- Back and battery bay of a toy remote. 500,000 a year; 1 m falls.
- Datum: seam plane, midway between sticks; y to the shoulders, z toward the face.
- Front half: outline about 82 x 51 at z 0, groove 0.77 inside it, 1.15 deep.
- Board: underside z 0; solder pins under it reach z -1, two 3.8 screw heads at (±10, -16.5) reach z -1.7; thumbs push it with 30 N at (±16.8, 0). Screws, 2 x 7, at (±32, -1.5), (±30, -24.5) thread into the front half from z 1.
- Trim rocker pins: undersides z 6.2 at (0, -6.3), (21.9, -17.4), over 2.6 holes in the board.
- Two IEC R03 cells along x, opposed, at y 1.1 and -9.8, z -8.3. Springs press 5 N. Reversed cells mustn't connect.
- Contacts, 0.3 x 10.4, backs at x ±24.85: two 8 wide with 2 mm tails (left), one 18.9 wide (right); studs 0.6 high; teeth 0.1 high on the side edges, 2.2 from the bay's floor.
- Door: 51.5 x 23.6 x 1.2, centre y -5.2; tongues 6 wide at x ±13; lug and 2 mm screw at (0, -17.5).
- Buzzer at (31.3, -10).

Here one ABS moulding does the work of case, battery box and board support. The outer wall is 1.5 mm and the bay wall 1.1 mm; the flat back lies at z -14.8, just deep enough for the screw heads under the board, the bay's floor, the cells and the door.

Six short posts on the bay end 0.1 mm under the board and carry the thumbs' push. Two more reach through the board to 0.1 mm under the rocker pins.

Grooved ribs take the contacts' edges, open toward the door so that the plates push in. The ribs stand about 0.45 mm beyond the studs: a pip gets past, while the flat end of a reversed cell is held off, at the wide contact by one rib only. Plus and minus are sunk in the floor.

Windows in the bay wall hold the door's tongues, and the screw boss is built into the opposite wall. A pocket running out through the flank leaves room for a fingernail. A 0.65 mm lip locates the front half. Bay and windows draw with the mould halves, without slides.

CAD program (build123d, mm):

```python
"""Rear shell."""

import functools
import math
from build123d import *

UP = (Align.CENTER, Align.CENTER, Align.MIN)
DOWN = (Align.CENTER, Align.CENTER, Align.MAX)
WALL = 1.5
SEAM = [(8.3, 15), (11.5, 16.7), (16.5, 17.5), (23, 16), (28.7, 12.3), (34.4, 6), (38.3, -2), (40.3, -10), (40.7, -18), (39.3, -26), (35.6, -31.4), (30.3, -33.5), (24.5, -32.3), (19, -28.8), (14.3, -24.3)]
BACK = [(8.3, 10.2), (11.3, 10.7), (16, 11), (21.5, 10.4), (26, 8.2), (29.5, 3.3), (32, -3.3), (33.7, -10), (34.5, -17), (33.5, -21.7), (31.5, -24.2), (28.2, -25), (24.3, -24.3), (19.3, -22.2), (14.3, -19.8)]
BAND_Z, BACK_Z = -4.5, -14.8
LIP, LIP_H = 0.65, 1
SEAM_GROOVE = 0.25
LINE_W, LINE_DEEP = 0.35, 0.2
SIDE_LINE = [(30.5, 2.4), (33, 3.4), (39, 2.6)]
ROCKERS = ((0, -6.3, 90), (21.9, -17.4, 14))  # x, y, angle
ROCKER_Z = 6.9
ROCKER_PIN = 1.4
CASE_SCREWS = [(s * x, y) for s in (1, -1) for x, y in ((32, -1.5), (30, -24.5))]
BOSS_D = 4.2
PILOT_D = 1.6
CLEAR_D = 2.2
BOSS_FLOOR = 1.9
BUZZER_AT = (31.3, -10)
AAA_D, AAA_L = 10.3, 44.3  # IEC R03, which is 43.5 to 44.5 long, with a pip of 3.8 at most and 0.8 high at least
STRIP_T = 0.3
CONTACT_W = 8
CONTACT_H = 10.4
CONTACT_GRIP = 2.8
STUD_H = 0.6
TAIL_W = 2
SPRING_L = 4.2
BAY_X, BAY_Y, BAY_AT, BAY_FLOOR, BAY_WALL, DOOR_T = AAA_L + SPRING_L + STUD_H + 2 * STRIP_T, 23.6, -5.3, -3, 1.1, 1.2
BAY_TOP, BAY_BOTTOM, SEAT_X = BAY_AT + BAY_Y / 2, BAY_AT - BAY_Y / 2, BAY_X / 2 + BAY_WALL
AAA_YS, AAA_Z, CRADLE_X = (BAY_TOP - 5.4, BAY_TOP - 16.3), BAY_FLOOR - AAA_D / 2 - 0.15, 7.5
PLUS_ENDS, SIGN_X, SIGN_L, SIGN_W = (-1, 1), 17, 4, 1  # the side on which each cell has its pip, and the signs in the floor
POSTS, POST_D = [(s * x, y) for s in (1, -1) for x, y in ((22, BAY_TOP + 0.3), (BAY_X / 2 + 0.3, BAY_AT), (CRADLE_X, sum(AAA_YS) / 2))], 1.4
FULCRUM_D = 1.8
TONGUE_X, TONGUE_W = 13, 6
DOOR_SCREW_Y = BAY_BOTTOM - 0.4
LUG_D = 6.2
LUG_H = 2.9


def offset_points(points, inset):
    """The right half of the remote's outline, moved inward."""
    chain = [Vector(0, points[0][1]), *(Vector(*p) for p in points), Vector(0, points[-1][1])]
    moved = []
    for before, here, after in zip(chain, chain[1:], chain[2:]):
        a, b = ((q - p).normalized().cross(Vector(0, 0, 1)) for p, q in ((before, here), (here, after)))
        moved.append(here + (a + b) * (inset / (1 + a.dot(b))))
    return moved


def outline(points, heights):
    """The whole outline of the remote through the points of its right half."""
    right = [Vector(p.X, p.Y, z) for p, z in zip(points, heights)]
    left = [Vector(-p.X, p.Y, p.Z) for p in right[::-1]]
    steps = [0]
    for a, b in zip(SEAM, SEAM[1:]):
        steps.append(steps[-1] + math.dist(a, b))
    back = [steps[-1] - s for s in steps[::-1]]
    return Wire([Edge.make_spline(right, parameters=steps), Edge.make_line(right[-1], left[0]), Edge.make_spline(left, parameters=back), Edge.make_line(left[-1], right[0])])


def seam_outline(inset, z):
    return outline(offset_points(SEAM, inset), [z] * len(SEAM))


def skinned(*runs):
    """A solid through runs of outlines; each run is lofted by itself, and begins where the one before ends."""
    faces = [face for run in runs for face in Shell.make_loft(run).faces()]
    return Solid(Shell([Face(runs[0][0]), *faces, Face(runs[-1][-1])])).fix()


@functools.cache
def back_body(inset=0):
    """The back of the remote, inset under its skin: a band on which it stands, then flanks that round in to the flat back."""
    levels = [seam_outline(inset, 2 * LIP_H if inset else 0)]
    for depth, lean in ((0, 0), (0.4, 0.14), (0.77, 0.5), (1, 1)):
        leans = [lean + (1 - lean) * (0.013 + 0.004 * max(0, y + 10)) for _, y in SEAM]
        points = [(x + (u - x) * k, y + (v - y) * k) for (x, y), (u, v), k in zip(SEAM, BACK, leans)]
        levels.append(outline(offset_points(points, inset * (1 - 0.5 * lean) + 0.05 * bool(inset)), [BAND_Z + depth * (BACK_Z + inset - BAND_Z)] * len(SEAM)))
    return skinned(levels[:2], levels[1:])


def rockers(z=0):
    return Locations(*(Pos(x, y, z) * Rot(0, 0, angle) for x, y, angle in ROCKERS))


def panel_lines(pairs, singles=()):
    """The fine grooves of a shell, seen from the face; the pairs stand on both sides."""
    with BuildSketch() as sketch:
        for points in [*singles, *([(side * x, y) for x, y in line] for line in pairs for side in (1, -1))]:
            with BuildLine(mode=Mode.PRIVATE) as path:
                FilletPolyline(*points, radius=1.5)
            add(Face(path.wire().offset_2d(LINE_W / 2)))
    return sketch.sketch


def bay(more=0):
    """The room of the two cells, or the room with so much of its walls."""
    with BuildPart() as part:
        with BuildSketch(Plane.XY.offset(BAY_FLOOR + more)):
            with Locations((0, BAY_AT)):
                Rectangle(BAY_X + 2 * more, BAY_Y + 2 * more)
        extrude(amount=BACK_Z - BAY_FLOOR - more - 1, taper=-0.6)
    return part.part


def bay_windows():
    """The openings in the walls of the bay, behind which the door's tongues hold."""
    with BuildPart() as part:
        with BuildSketch(Plane.XY.offset(BACK_Z + WALL + 0.05)):
            with Locations((TONGUE_X, BAY_TOP + 1), (-TONGUE_X, BAY_TOP + 1)):
                Rectangle(TONGUE_W + 0.6, 2.4)
        extrude(amount=-BACK_Z - WALL, taper=-0.6)
    return part.part


def contact_slots():
    """Places of the contacts: the middle of each one's edge on the floor of the bay, and its width."""
    middle, apart = sum(AAA_YS) / 2, AAA_YS[0] - AAA_YS[1]
    return [(-1, AAA_YS[0], CONTACT_W), (-1, AAA_YS[1], CONTACT_W), (1, middle, CONTACT_W + apart)]


def contact_ribs(side, y, width):
    """Two grooved ribs that take the edges of a contact. The groove opens toward the door, and the plate's teeth bite into its bottom.
    The ribs stand 0.45 beyond the stud, so that a pip reaches it and the flat end of a reversed cell doesn't."""
    with BuildPart() as part:
        with BuildSketch(Plane.XY.offset(BAY_FLOOR)):
            with Locations((side * (BAY_X / 2 - 0.4), y)), GridLocations(0, width + 1, 1, 2):
                Rectangle(2, 2.6)
        extrude(amount=-CONTACT_H, taper=0.6)
        for start in (0, CONTACT_GRIP):
            with BuildSketch(Plane.XY.offset(BAY_FLOOR - start)):
                with Locations((side * (BAY_X / 2 + 0.85 - STRIP_T), y)):
                    Rectangle(2, width + 0.1)
            extrude(amount=-CONTACT_H if start else -CONTACT_GRIP, taper=-0.6 if start else 0, mode=Mode.SUBTRACT)
    return part.part


def cradles():
    with BuildPart() as part:
        with BuildSketch(Plane.XY.offset(BAY_FLOOR)):
            with Locations((0, BAY_AT)), GridLocations(2 * CRADLE_X, 0, 2, 1):
                Rectangle(1.1, BAY_Y + 0.4)
        extrude(amount=-0.4 * AAA_D, taper=0.6)
        with Locations(*[(0, y, AAA_Z) for y in AAA_YS]):
            Cylinder(AAA_D / 2 + 0.1, BAY_X, rotation=(0, 90, 0), mode=Mode.SUBTRACT)
    return part.part


def lug_seat(more=0):
    """The pocket for the door's lug, which runs out through the flank and leaves a nail room under the lip; or the pocket with so much of its walls."""
    with BuildPart() as part:
        with BuildSketch(Plane.XY.offset(BACK_Z + LUG_H + more)):
            with Locations((0, BAY_BOTTOM + 0.3)):
                Rectangle(LUG_D + 0.6 + 2 * more, 8, align=(Align.CENTER, Align.MAX))
        extrude(amount=-LUG_H - more - 1, taper=-2)
    return part.part


def door_boss(toward_door):
    """The boss of the door's screw, which stands in the wall of the bay; each side of it has the draft of its own half of the mould."""
    with BuildPart() as part:
        with Locations((0, DOOR_SCREW_Y, BACK_Z + LUG_H)):
            ends = (BOSS_D / 2, BOSS_D / 2 + 0.12) if toward_door else (BOSS_D / 2 + 0.12, BOSS_D / 2)
            Cone(*ends, BAY_FLOOR + BAY_WALL * (not toward_door) - BACK_Z - LUG_H, align=UP)
    return part.part


with BuildPart() as lines:
    extrude(panel_lines([SIDE_LINE]), amount=BACK_Z * 0.7, dir=(0, 0, 1))
    add(back_body(LINE_DEEP), mode=Mode.SUBTRACT)
    with BuildSketch():
        add(Face(seam_outline(-1, 0)))
        add(Face(seam_outline(SEAM_GROOVE + 0.05, 0)), mode=Mode.SUBTRACT)
    extrude(amount=SEAM_GROOVE, dir=(0, 0, -1))
with BuildPart() as room:
    add(back_body(WALL))
    add([bay(BAY_WALL), lug_seat(BAY_WALL), door_boss(False)], mode=Mode.SUBTRACT)
    with Locations(*CASE_SCREWS):
        Cone(BOSS_D / 2 + 1.3, BOSS_D / 2 + 1, -BACK_Z, align=DOWN, mode=Mode.SUBTRACT)
    # A haunch carries the full wall round the seat of the door
    with BuildSketch(Plane.XY.offset(BACK_Z + DOOR_T)):
        with Locations((0, BAY_AT)):
            Rectangle(2 * SEAT_X + 3.6, BAY_Y + 2 * BAY_WALL + 1.6)
    extrude(amount=2, taper=45, mode=Mode.SUBTRACT)
with BuildPart() as part:
    add(back_body())
    add(lines.part, mode=Mode.SUBTRACT)
    with BuildSketch():
        add(Face(seam_outline(WALL - LIP, 0)))
    extrude(amount=LIP_H, dir=(0, 0, 1))
    add(room.part, mode=Mode.SUBTRACT)
    # Two posts reach through the board and carry the rockers right under their pins
    with rockers(BACK_Z + DOOR_T):
        Cone(FULCRUM_D / 2 + 0.2, FULCRUM_D / 2, ROCKER_Z - ROCKER_PIN / 2 - 0.1 - BACK_Z - DOOR_T, align=UP)
    add([bay() - door_boss(True), bay_windows()], mode=Mode.SUBTRACT)
    add([contact_ribs(side, y, width) for side, y, width in contact_slots()])
    add(cradles())
    # Posts on the walls and cradles of the bay take the thumbs' push off the board
    with Locations(*[(x, y, -0.1) for x, y in POSTS]):
        Cone(POST_D / 2, POST_D / 2 - 0.05, -BAY_FLOOR - BAY_WALL, align=DOWN)
    with Locations(*[(0.55 - BAY_X / 2, y, BAY_FLOOR) for y in AAA_YS]):
        Box(1.4, TAIL_W + 0.4, 4, mode=Mode.SUBTRACT)
    # Plus and minus in the floor
    with BuildSketch(Plane.XY.offset(BAY_FLOOR)):
        for plus, y in zip(PLUS_ENDS, AAA_YS):
            with Locations((SIGN_X, y), (-SIGN_X, y)):
                Rectangle(SIGN_L, SIGN_W)
            with Locations((plus * SIGN_X, y)):
                Rectangle(SIGN_W, SIGN_L)
    extrude(amount=LINE_DEEP, mode=Mode.SUBTRACT)
    # Seat of the door, and the pilot hole of its screw
    with Locations((0, BAY_AT, BACK_Z)):
        Box(2 * SEAT_X, BAY_Y + 0.3, DOOR_T, align=UP, mode=Mode.SUBTRACT)
    add(lug_seat(), mode=Mode.SUBTRACT)
    with Locations((0, DOOR_SCREW_Y, BACK_Z + LUG_H)):
        Cone(PILOT_D / 2 + 0.04, PILOT_D / 2 - 0.05, BAY_FLOOR - BACK_Z - LUG_H, align=UP, mode=Mode.SUBTRACT)
        Cone(PILOT_D / 2 + 0.3, PILOT_D / 2 - 0.1, 0.4, align=UP, mode=Mode.SUBTRACT)
    with Locations(*CASE_SCREWS):
        Cylinder(CLEAR_D / 2, 4, mode=Mode.SUBTRACT)
        with Locations((0, 0, -BOSS_FLOOR)):
            Cone(BOSS_D / 2 + 0.2, BOSS_D / 2 - 0.05, -BACK_Z, align=DOWN, mode=Mode.SUBTRACT)
    with Locations((*BUZZER_AT, BACK_Z)), PolarLocations(1.6, 3):
        Cylinder(0.6, 6, mode=Mode.SUBTRACT)  # sound holes

result = part.part
```
